The electronics bay in a spraying drone's tail is an open-topped casting closed by a flat 3 mm lid. This part keeps rain, pesticide and wash water out of the joint.

Positions are (x, y) in mm, with x toward the tail from the aircraft's middle. The bay is symmetrical about y = 0.
- The rim's outline runs through (326, ±141), (197, ±257), (170, ±257), (170, ±157) and (200, ±135), then straight across at x = 200.
- M5 lid screws: (206, ±88) and (267, ±183). M4 screws: (320.6, ±45).
- The lid is aluminium. To clear the battery, its front edge runs through (170, ±160) and (198, ±150), then straight across at x = 198.
- A battery socket hangs from the lid into the bay. It starts at x = 207 and spans y = ±38.
- The lid comes off for service, and the seal should stay on the casting.
- 20,000 a year.

Lid and rim are flat, so a flat gasket cut on a steel rule is enough, and needs only a cheap tool. EPDM suits water and weather; each pesticide mix is still to be checked.

The sheet is soft closed-cell EPDM foam, 1.5 mm thick and squeezed to 0.8 mm, by nearly half. It follows the rim's outline, with one large window inside.

It seals the bay only if the casting and the lid change with it, for two reasons. Their designers are asked for these changes, and the gasket is drawn to suit.
- Between (170, ±157) and (200, ±135) the lid's edge lies up to 10 mm inside the rim's outline, but the wall is only 3 mm thick. About 30 mm of wall on each side has no lid above it, and nothing would squeeze the sheet there. So these corners of the casting are to move to (170, ±160) and (200, ±150), under the lid, where the gasket has them.
- The lid's front corners reach about 120 mm beyond the line through their nearest screws. To squeeze 1 mm of solid EPDM by a fifth takes about 0.7 MPa, or 2 N per mm of a 3 mm wall: some 450 N on each corner's 220 mm of rim. That would bend the lid's corner up by about 8 mm, and the rubber there would stay loose. The foam takes only about 0.1 MPa, or 0.3 N per mm. Lid and casting are also to get one more M5 screw in each corner, at (178, ±242), where the groove under it clears the casting's 6.5 mm side wall. Neighbouring screws are then at most 176 mm apart. Midway between them a 60 mm strip of the lid rises by about 0.4 mm, and the foam is still squeezed by a fifth. Foam alone won't hold the lid at 0.8 mm, as each screw would crush it flat. So the casting is to get a pad 0.8 mm high round each of the eight screws, 3 mm wider than the thread. The gasket's holes are 0.5 mm wider than the pads.

The band is about 14 mm wide, so all eight screws pass through it and rubber surrounds every hole. On the inner side, which keeps the water out of the bay, at least 2 mm remains; the M5 screws near y = ±183 and ±242 have the least. On the outer side about 1.4 mm remains at the M4 screws, the narrowest place beside a hole.

In the middle of the front edge, the window comes forward to x = 205. The band is only about 5 mm wide there, but the battery socket clears it by 2 mm.

It is glued to the casting, so that it stays put when the lid is lifted.

The part in build123d (millimetres):

```python
"""Bridge gasket."""

import math
from collections import namedtuple
from build123d import *

SIDES = (-1, 1)  # left, right
Arm = namedtuple("Arm", "hinge sweep rise reach twist roll toe")
FRONT = Arm((-412, 232, 506), -27.3, 5.1, 555, -5, 191, 38)
REAR = Arm((245, 246, 576), 42, -3, 583, 8.5, 11, 20)
ROOT_LENGTH = 26
Member = namedtuple("Member", "arm rim floor side back face cheek rib")  # rim: open side; face: toward the tank; cheek: middle of the beam's bolts
NOSE_MEMBER = Member(FRONT, 461, 551, 230, -446, -330, -284, -425)
TAIL_MEMBER = Member(REAR, 620, 528, 257, 326, 170, 132, 250)
MEMBER_WALL = 3
END_WALL = 6.5
MEMBER_DRAFT = 1.5
PLATE_T = 3
BRIDGE_Z = TAIL_MEMBER.rim + 0.8  # on the casting's pads, which set the gasket's squeeze
BRIDGE_TOP = BRIDGE_Z + PLATE_T


def pairs(*spots):
    return [(x, side * y) for x, y in spots for side in SIDES]


TAIL_SPLIT = 565
BATTERY_SPAN = (101, 192)
SOCKET_X = 222
BELLY_SCREWS = pairs((-440, 55), (-440, 128), (-336, 55), (-336, 128))
BRIDGE_SCREWS = pairs((206, 88), (267, 183), (178, 242))  # the last hold the lid's front corners down
Cover = namedtuple("Cover", "levels radius wells")
TAIL_RIM = (TAIL_SPLIT, [(170, 200), (322, 200), (347, 165)])
TAIL_TOP = Cover([TAIL_RIM, (614, [(170, 197), (319, 197), (341, 163)]), (629, [(170, 192), (312, 192), (331, 159)])], 14,
                 [(x, y, BRIDGE_TOP) for x, y in pairs((320.6, 45), (262, 56))])
X, Y, Z = Vector(1, 0, 0), Vector(0, 1, 0), Vector(0, 0, 1)


def sin(degrees):
    return math.sin(math.radians(degrees))


def tan(degrees):
    return math.tan(math.radians(degrees))


def spot(frame, *xyz):
    """A point of that frame, in the frame that it stands in."""
    return (frame * Pos(*xyz)).position


def way(frame, direction):
    return spot(frame, *direction) - frame.position


def arm_line(arm, side):
    x, y, z = arm.hinge
    return Pos(x, side * y, z) * Rot(0, 0, side * (90 - arm.sweep)) * Rot(0, -arm.rise, 0)


def hinge_frame(arm, side):
    return arm_line(arm, side) * Rot(arm.roll if side > 0 else 180 - arm.roll, 0, 0)


CUT = Mode.SUBTRACT


def outline(points, radius=0):
    """A face through corners (x, y) or (x, y, own radius), with its corners rounded."""
    corners, edges, turns = [Vector(*p[:2]) for p in points], [], []
    for k, corner in enumerate(corners):
        r = points[k][2] if len(points[k]) > 2 else radius
        back, ahead = (corners[k - 1] - corner).normalized(), (corners[(k + 1) % len(corners)] - corner).normalized()
        half = back.get_angle(ahead) / 2
        turns.append((corner + back * (r / tan(half)), corner + (back + ahead).normalized() * (r / sin(half) - r),
                      corner + ahead * (r / tan(half))) if r else (corner,))
    for k, turn in enumerate(turns):
        if len(turn) > 1:
            edges.append(Edge.make_three_point_arc(*turn))
        edges.append(Edge.make_line(turn[-1], turns[(k + 1) % len(turns)][0]))
    return Face(Wire(edges))


def inset(points, by):
    """The corners of a polygon whose edges have moved inward: by one amount, or by one for each edge."""
    count, corners = len(points), [Vector(*p[:2]) for p in points]
    by = by if isinstance(by, list) else [by] * count
    hand = math.copysign(1, sum(corners[k - 1].cross(corners[k]).Z for k in range(count)))
    normals = [Z.cross(corners[(k + 1) % count] - corners[k]).normalized() * hand for k in range(count)]
    moved = []
    for k, corner in enumerate(corners):
        a, b, turn = normals[k - 1], normals[k], normals[k - 1].cross(normals[k]).Z
        radius = [max(r - by[k], 0.5) if r else 0 for r in points[k][2:]]
        moved.append((corner.X + (by[k - 1] * b.Y - by[k] * a.Y) / turn, corner.Y + (by[k] * a.X - by[k - 1] * b.X) / turn, *radius))
    return moved


def both_sides(half):
    return half + [(p[0], -p[1], *p[2:]) for p in reversed(half)]


def flat_plate(points, radius, thickness, holes, windows=()):
    """A blank with round holes (x, y, d) and windows (corners, radius)."""
    with BuildPart() as plate:
        with BuildSketch():
            add(outline(points, radius))
            for x, y, d in holes:
                with Locations((x, y)):
                    Circle(d / 2, mode=CUT)
            for window in windows:
                add(outline(*window), mode=CUT)
        extrude(amount=thickness, dir=Z)
    return plate.part


def root_seat(member, side=1):
    """The end wall's outer face, on which the hinge root is bolted."""
    frame = hinge_frame(member.arm, side)
    return Plane(spot(frame, -ROOT_LENGTH, 0, 0), x_dir=way(frame, Y), z_dir=way(frame, X))


def member_plan(member, z, share):
    """The outline at height z, a share of the wall inside the skin."""
    lean, seat = abs(z - member.rim) * tan(MEMBER_DRAFT), root_seat(member)
    out, n = math.copysign(lean, member.back), seat.z_dir
    level = n.dot(seat.origin) - n.Z * z
    back, side, face = member.back - out, member.side - lean, member.face + out
    half = [(back, (level - n.X * back) / n.Y), ((level - n.Y * side) / n.X, side), (face, side)]
    if member is TAIL_MEMBER:  # bay for the battery
        half += [(face, 160 + lean / 2), (BATTERY_SPAN[1] + 8 + lean, 150 + lean / 2)]  # under the lid's edge
    points = both_sides(half)
    thick = [0, len(points) - 2]
    if member is TAIL_MEMBER:  # the arm's moment bends the short side walls too
        thick += [1, len(points) - 3]
    return inset(points, [share * (END_WALL if k in thick else MEMBER_WALL) for k in range(len(points))])


def rim_screws(member):
    """Screws in the rim: (x, y, thread, heading of the wall's outside)."""
    if member is NOSE_MEMBER:
        return [(x, y, 5, 180 if x < -400 else 0) for x, y in BELLY_SCREWS]
    return [(x, y, 5, 180 if x < SOCKET_X else math.copysign(90 - REAR.sweep, y)) for x, y in BRIDGE_SCREWS] + [(x, y, 4, 0) for x, y, _ in TAIL_TOP.wells[:2]]


GASKET_T, GASKET_BAND = 1.5, 14  # closed-cell EPDM foam
PAD_EXTRA = 3  # the casting's pads are so much wider than the threads
PAD_HOLES = [(x, y, d + PAD_EXTRA + 0.5) for x, y, d, _ in rim_screws(TAIL_MEMBER)]

rim = member_plan(TAIL_MEMBER, TAIL_MEMBER.rim, 0.1)

result = flat_plate(rim, 6, GASKET_T, PAD_HOLES, [(both_sides(inset(rim, GASKET_BAND)[:5] + [(212, 66), (205, 58)]), 1)])
```
